The lowest shelf of a folding corner rack is hinged along one edge to this rail, which spans from the rear upright to the front leg. From the upright's front edge, the leg's inner edge is 319.3 mm away at 25 mm below the shelf's top and leans 10° toward the upright as it rises; both posts are 25 mm thick, with round-ended mortises of 8 x 30 mm, 26 mm deep, square to their edges and centred at that same level. Two 65 mm butt hinges lie on the rail's inner face, centred 35 and 273 mm from the upright, each with three 3 x 20 mm screws 24 mm apart and 8.5 mm below the shelf's top. The rail's top is flush with the shelf's, the full 100 N load may fall on it, and 600 a year are made for use in heated rooms.

I choose 50 x 25 mm acacia. With 100 N at mid-span the bending stress is only (100 × 319 / 4) / (25 × 50² / 6) = 0.8 MPa, so the height serves the joints: it gives 10 mm of shoulder above and below each tenon, which hides the mortise and braces the frame.

The tenons are 7.8 x 29.5 mm and 25 mm long. The rear one is square. The front shoulder is cut at 10° to suit the leg, and its tenon tilts with it.

Six pilots, 2.1 mm wide and 19.5 mm deep, take the hinge screws and leave 5.5 mm of wood, so nothing shows on the wall side. The hinge leaves lie on the surface, and the face needs no recess.

The rail is sawn from planed stock, tenoned on its ends, drilled in a jig and lacquered.

CAD program (CadQuery, mm):

```python
"""Left rail 1."""

from math import cos, radians, sin, tan
import cadquery as cq

FRAME_WIDTH = 440  # left frame at the floor; with the corner post each side is 452.5, and the feet are 640 apart
THICK = 25
UPRIGHT_WIDTH = 50  # beyond the inner corner
LEG_WIDTH = 40
RAIL_HEIGHT = 50
LEAN = 10
EASE = 1  # long edges of the planed stock
REBATE = THICK / 2  # houses the left upright in the corner post
MORTISE_WIDTH = 8
MORTISE_LENGTH = 30
TENON_LENGTH = 25
GLUE_PLAY, END_PLAY = 0.2, 0.5  # across and along a mortise, so that six tenons enter at once
SHELF_RADIUS = 355
SHELF_PLAY = 3  # to the right frame, so that a rising shelf passes the corner hinges
LOWEST_TOP = 130
HINGE_HOLES, HINGE_HOLE_EDGE = (-24, 0, 24), 5
NARROW_LEAF = 11
KNUCKLE = 5
HINGE_PILOT = 2.1
HINGE_PILOT_DEPTH = 19.5
REAR_HINGE_AT = 85
FRONT_HINGE_SETBACK = 35  # from a shelf's tip
PAD_HEIGHT = 5
COS, SIN, TAN = (f(radians(LEAN)) for f in (cos, sin, tan))
RAIL_MIDDLE = LOWEST_TOP - RAIL_HEIGHT / 2
TOE = FRAME_WIDTH - REBATE
HEEL = TOE - LEG_WIDTH / COS
RAIL_LENGTH = HEEL - (RAIL_MIDDLE - PAD_HEIGHT) * TAN - UPRIGHT_WIDTH
HINGES_AT = [REAR_HINGE_AT, SHELF_PLAY + SHELF_RADIUS - FRONT_HINGE_SETBACK]


def tenon_form(plane, length, play=0, end_play=0):
    """The round-ended form of a tenon or a mortise, along the plane's normal."""
    return (
        cq.Workplane(plane)
        .slot2D(MORTISE_LENGTH - end_play, MORTISE_WIDTH - play, 90)
        .extrude(length)
    )


def tenoned_rail():
    """Along x from the rear shoulder; the front shoulder and its tenon lean with the leg."""
    half = RAIL_HEIGHT / 2
    front = cq.Plane(origin=(RAIL_LENGTH, 0, 0), xDir=(0, 1, 0), normal=(COS, 0, SIN))
    return (
        cq.Workplane("XZ")
        .polyline([
            (0, -half),
            (RAIL_LENGTH + half * TAN, -half),
            (RAIL_LENGTH - half * TAN, half),
            (0, half),
        ])
        .close()
        .extrude(THICK / 2, both=True)
        .edges("|X")
        .fillet(EASE)
        .union(tenon_form("YZ", -TENON_LENGTH, GLUE_PLAY, END_PLAY))
        .union(tenon_form(front, TENON_LENGTH, GLUE_PLAY, END_PLAY))
    )


# Where the screws of the hinge leaves enter the wood
pilot_z = (RAIL_HEIGHT - KNUCKLE) / 2 + HINGE_HOLE_EDGE - NARROW_LEAF
pilots = (
    cq.Workplane("XZ", origin=(0, THICK / 2, 0))
    .pushPoints([(at - UPRIGHT_WIDTH + x, pilot_z) for at in HINGES_AT for x in HINGE_HOLES])
    .circle(HINGE_PILOT / 2)
    .extrude(HINGE_PILOT_DEPTH)
)

result = tenoned_rail().cut(pilots)
```
